A walking robot carries a 1 kg weight behind its thorax, and this frame holds it. Datum: body centre; x rearward, y to the right, z up from the thorax's top face (mm).
- Thorax: ends at x 84. Holes for 4 mm pegs, 3.5 deep, at (64, ±44.5); M3 threads at x 52 and 76, y ±44.5.
- Weight: 53 diameter, 58 long, lying along x. Its centre must shift from x 120 to 186 and stop there.
- The weight's strap has M3 screws at y ±36, which travel with it, and feet that reach y ±42.
- Circuit board: underside at z 8, M3 screws at (75.5, ±29).
- Keep the 6.8 mm screw heads in the thorax at (53.8, ±21) and (44.8, ±31) reachable.
- Two 3 mm supply wires leave along the right edge and are tied at x 176 with a 2.5 × 1 tie.
- Walking jolts triple the weight's 10 N.
- Needed: two a year.

A 5 mm plate lies on the thorax and runs back to x 224. Its 28 mm wide window has edges cut to the weight's curve, on which the weight beds itself. The weight dips through the plate's thickness, so the window's ends, 124 mm apart, stop it after 66 mm. Slots 5.5 mm wide let the strap's screws follow.

The highest bending comes where the thorax ends: 30 N × 102 mm on a section 102 × 5 mm gives 7 MPa, which printed PA12 carries easily. Behind that the window and slots cut the plate up, so a spar 8 mm wide and 6 mm deep runs under each inner arm. The frame prints flat, with its layers along the arms.

Two pegs are printed on. Two posts with brass inserts carry the board, and two holes on each side leave the thorax screws open. The tie has its own hole near the right edge, outside the strap's track.

CAD program (CadQuery, mm):

```python
"""Abdomen."""

import math
import cadquery as cq

SIDES = {"left": 1, "right": -1}
ROOT = {"front": (-101, 77.5, 222), "middle": (-2, 51.05, 153), "hind": (69, 46.5, 146)}
ROOT_ROLL = {"middle": 11, "hind": 38}  # degrees by which the first hinge of these legs rises to the rear
PLAY, LEAD_IN = 0.3, 0.5
PEG, PEG_HEIGHT = 4, 3  # two locate each mount, and the abdomen, on the thorax
DECK_TOP, DECK, PLATE = 183, 6, 5
DECK_OUTLINE = [(-48, 37), (40, 46), (44, 51), (84, 51)]  # x, half width
MOUNT_SCREWS = [(-9, -25.5), (9, -25.5), (0, -15.5)]  # from the middle of a leg mount's top, and outward from the leg's first hinge
ABDOMEN_X, ABDOMEN_HALF = (44, 224), 51
WINDOW_X, WINDOW_HALF = (91, 215), 14
SLOT_X, SLOT_Y, SLOT = (92, 213), 36, 5.5
SPAR, SPAR_Y, SPAR_TAPER = 8, 24, 40  # under each inner arm, as deep as the thorax's deck
ABDOMEN_ROWS = (-44.5, 44.5)
ABDOMEN_SCREWS = [(x, y) for x in (52, 76) for y in ABDOMEN_ROWS]
ABDOMEN_PEGS = [(64, y) for y in ABDOMEN_ROWS]
BALLAST = 53
BALLAST_BED = 1.5
BALLAST_HEIGHT = math.sqrt((BALLAST / 2) ** 2 - (WINDOW_HALF + BALLAST_BED) ** 2)
COARSE_M3 = 3.6
SINK_M3 = 6.8
BOARD_Z, BOARD_POST = DECK_TOP + PLATE + 3, 8  # it stands on four printed posts
BOARD_SCREWS = [(0.5, -33), (0.5, 33), (75.5, -29), (75.5, 29)]
SUPPLY_WIRE = 3
TIE = (2.5, 1)
TIE_SPAN = 2 * SUPPLY_WIRE
TIE_AT = (176, ABDOMEN_HALF - TIE_SPAN / 2)


def on_mount(kind, side, spots):
    """x and y of screws or pegs, where a leg mount meets the deck."""
    x, y, z = ROOT[kind]
    middle = x - (DECK_TOP - DECK - z) * math.tan(math.radians(ROOT_ROLL[kind]))
    return [(middle + along, -side * (y + out)) for along, out in spots]


abdomen = (
    cq.Workplane("XY")
    .moveTo(sum(ABDOMEN_X) / 2, 0)
    .rect(ABDOMEN_X[1] - ABDOMEN_X[0], 2 * ABDOMEN_HALF)
    .extrude(PLATE)
    .edges("|Z")
    .fillet(1.5)
    .faces(">Z")
    .workplane(origin=(0, 0, 0))
    .pushPoints([(sum(WINDOW_X) / 2, 0)])
    .rect(WINDOW_X[1] - WINDOW_X[0], 2 * WINDOW_HALF)
    .cutBlind(-PLATE)
    .pushPoints([(sum(SLOT_X) / 2, -SLOT_Y), (sum(SLOT_X) / 2, SLOT_Y)])
    .slot2D(SLOT_X[1] - SLOT_X[0], SLOT)
    .cutBlind(-PLATE)
    .pushPoints(ABDOMEN_SCREWS)
    .circle(COARSE_M3 / 2)
    .cutBlind(-PLATE)
    .pushPoints([(TIE_AT[0], ABDOMEN_HALF - TIE_SPAN - TIE[1] / 2 - PLAY)])
    .rect(TIE[0] + 2 * PLAY, TIE[1] + 2 * PLAY)
    .cutBlind(-PLATE)
    # the screws of the hind legs come out through these
    .pushPoints([at for side in SIDES.values() for at in on_mount("hind", side, MOUNT_SCREWS[1:])])
    .circle(SINK_M3 / 2 + PLAY)
    .cutBlind(-PLATE)
)

start, end = DECK_OUTLINE[-1][0] + PLAY, WINDOW_X[1]
for y in (-SPAR_Y, SPAR_Y):
    spar = (
        cq.Workplane("XZ", origin=(0, y, 0))
        .polyline([(start, 0), (start, -DECK), (end - SPAR_TAPER, -DECK), (end, 0)])
        .close()
        .extrude(SPAR / 2, both=True)
    )
    abdomen = abdomen.union(spar)

# locating pegs, with chamfered tips
pegs = (
    cq.Workplane("XY")
    .pushPoints(ABDOMEN_PEGS)
    .circle(PEG / 2)
    .extrude(-PEG_HEIGHT)
    .faces("<Z")
    .edges()
    .chamfer(LEAD_IN)
)
abdomen = abdomen.union(pegs)

# the board's rear posts, with their insert seats
posts = (
    cq.Workplane("XY", origin=(0, 0, PLATE))
    .pushPoints(BOARD_SCREWS[2:])
    .circle(BOARD_POST / 2)
    .extrude(BOARD_Z - DECK_TOP - PLATE)
)
abdomen = (
    abdomen.union(posts)
    .faces(">Z")
    .workplane(origin=(0, 0, 0))
    .pushPoints(BOARD_SCREWS[2:])
    .hole(4, DECK)
    .faces(">Z")
    .edges(cq.selectors.RadiusNthSelector(0))
    .chamfer(0.3)
)

# the ballast's bed
ballast = (
    cq.Workplane("YZ", origin=(WINDOW_X[0], 0, PLATE + BALLAST_HEIGHT))
    .circle(BALLAST / 2)
    .extrude(WINDOW_X[1] - WINDOW_X[0])
)
abdomen = abdomen.cut(ballast)

result = abdomen
```
